- The backbone of a one-handed clamp: the body slides on it, and a removable jaw locks to either end.
- Pads must open to 600 mm; total length no more than 900 mm.
- Body: 81.5 mm long, its pad face 16.5 mm ahead of its front. Guide slots 18.4 x 5.4 mm.
- Hardened plates, 2.5 mm thick, grip it by tilting. Their slots are 19.1 x 5.6 mm with round ends. The bar is threaded through them from one end.
- Jaw: pad face 39.5 mm from the axis of its 6 mm lock pin. A groove, ending 17.4 mm from that axis, seats on a 4 mm spring pin in the bar. The rear spring pin also stops the body at full opening.
- Load: 900 N, 64.5 mm off the bar's centre line, in the plane of its width.
- Oily hands, damp workshops.
- 100,000 a year.

The plates must bite the bar without wearing their own edges, so it is C45, hardened but softer than they are, and blackened against rust. Drawn flat, 18 x 5 mm with 1.5 mm corner radii, needs no machining along its length. The radii give the round slot ends something to wedge on.

Bending and tension together come to 900 x 64.5 x 9 / 2,285 + 900 / 88 = about 240 MPa.

The jaw holes are 6.2 mm, at 24 and 785 mm from the front. The 4 mm holes for the spring pins lie 19.5 mm inside them, so a jaw pushed home has its lock pin over the hole, 0.1 mm past its centre. That takes up all the pin's play on one side, and a slight pull on the jaw frees it. From the front jaw hole to the rear spring pin is 741.5 mm. Less 39.5, 16.5, 81.5 and the pin's 2 mm radius, this leaves an opening of 602 mm.

The length is 805 mm. An 0.8 mm chamfer on the front end leads it through the plates.

CAD program (CadQuery, mm):

```python
"""Bar."""

import cadquery as cq

BAR_L, BAR_W, BAR_T, BAR_R = 805, 18, 5, 1.5
BAR_LEAD = 0.8  # chamfer on the front end, which is threaded through the mechanism
FRONT_HOLE = 24
TAIL_HOLE, BAR_HOLE_D = 785, 6.2
STOP_IN = 19.5
STOP_D = 4
STOPS = [TAIL_HOLE - STOP_IN, FRONT_HOLE + STOP_IN]  # the front one lies in the end jaw, and ends the travel when spreading

bar = (
    cq.Workplane("YZ")
    .rect(BAR_W, BAR_T)
    .extrude(BAR_L)
    .edges("|X")
    .fillet(BAR_R)
    .faces("<X")
    .edges()
    .chamfer(BAR_LEAD)
)
bar = (
    bar.copyWorkplane(cq.Workplane("XY", origin=(0, 0, BAR_T / 2)))
    .pushPoints([(FRONT_HOLE, 0), (TAIL_HOLE, 0)])
    .hole(BAR_HOLE_D)
    .pushPoints([(x, 0) for x in STOPS])
    .hole(STOP_D)
)

result = bar
```
